A robot head tilts sideways on a horizontal shaft. One cheek at each end of the shaft connects it to the saddle block under the head. Datum: the shaft's axis, z up.

- A bought hub on the shaft has a 22 mm flange, 2.5 mm thick, with four M2.5 screws on a 17 mm circle, at top, bottom and both sides. It lies against the cheek's inner face.
- The shaft's end, 5.96 mm in diameter, reaches 5 mm beyond the flange and should centre the cheek.
- The saddle's end face spans z = 21 to z = 30 and lies in the same plane as the flange. It has M3 threads at x = ±7, z = 25.5.
- Each cheek carries half of the 5.7 N m stall torque and half of a 1.5 kg head.

Both ends use the same piece: 40 a year.

Hub and saddle present one common plane, so the cheek can be a flat arm. I mill it from 6061, 5 mm thick and 24 mm wide, and anodise it black.

The lower end is round and leaves 1 mm around the hub's flange. The upper end is square and finishes flush with the saddle's top. A 6.03 mm bore with a small lead-in slides over the shaft's end and centres the arm, so the screws only have to clamp.

Half the stall torque is 2.85 N m. At the hub, each screw takes 2.85 / (4 × 0.0085) = 84 N. At the saddle the two screws are 14 mm apart and take 2.85 / 0.014 = 204 N each, across their axes.

The M2.5 threads run right through the 5 mm, and an M2.5 × 6 screw uses 3.5 mm of them.

The part in CadQuery (millimetres):

```python
"""Roll cheek, drawn flat: y is the brief's z (up), and z runs outward along the shaft's axis from the inner face at z = 0."""

import cadquery as cq

LEAD_IN = 0.4
SHAFT_D = 6
HUB_PCD = 17
ARM_BORE = SHAFT_D + 0.03
CHEEK_T, CHEEK_W = 5, 24
NECK_Z = -91
SADDLE_Z = -65.5
SADDLE_T = 9
SADDLE_END_SCREWS = (-7, 7)

CHEEK_SCREWS = [(x, SADDLE_Z - NECK_Z) for x in SADDLE_END_SCREWS]
width = CHEEK_W
top = SADDLE_Z + SADDLE_T / 2 - NECK_Z
thick = CHEEK_T
screws = CHEEK_SCREWS
screw_hole = 3.4

arm = (
    cq.Workplane("XY")
    .moveTo(-width / 2, 0)
    .threePointArc((0, -width / 2), (width / 2, 0))
    .lineTo(width / 2, top)
    .lineTo(-width / 2, top)
    .close()
    .extrude(thick)
)
arm = arm.faces(">Z").workplane(origin=(0, 0, 0)).polarArray(HUB_PCD / 2, 0, 360, 4).hole(2.5)
arm = arm.faces(">Z").workplane(origin=(0, 0, 0)).pushPoints(screws).hole(screw_hole)
arm = arm.faces(">Z").workplane(origin=(0, 0, 0)).hole(ARM_BORE)
arm = arm.faces("<Z").edges(cq.selectors.NearestToPointSelector((0, 0, 0))).chamfer(LEAD_IN)

result = arm
```
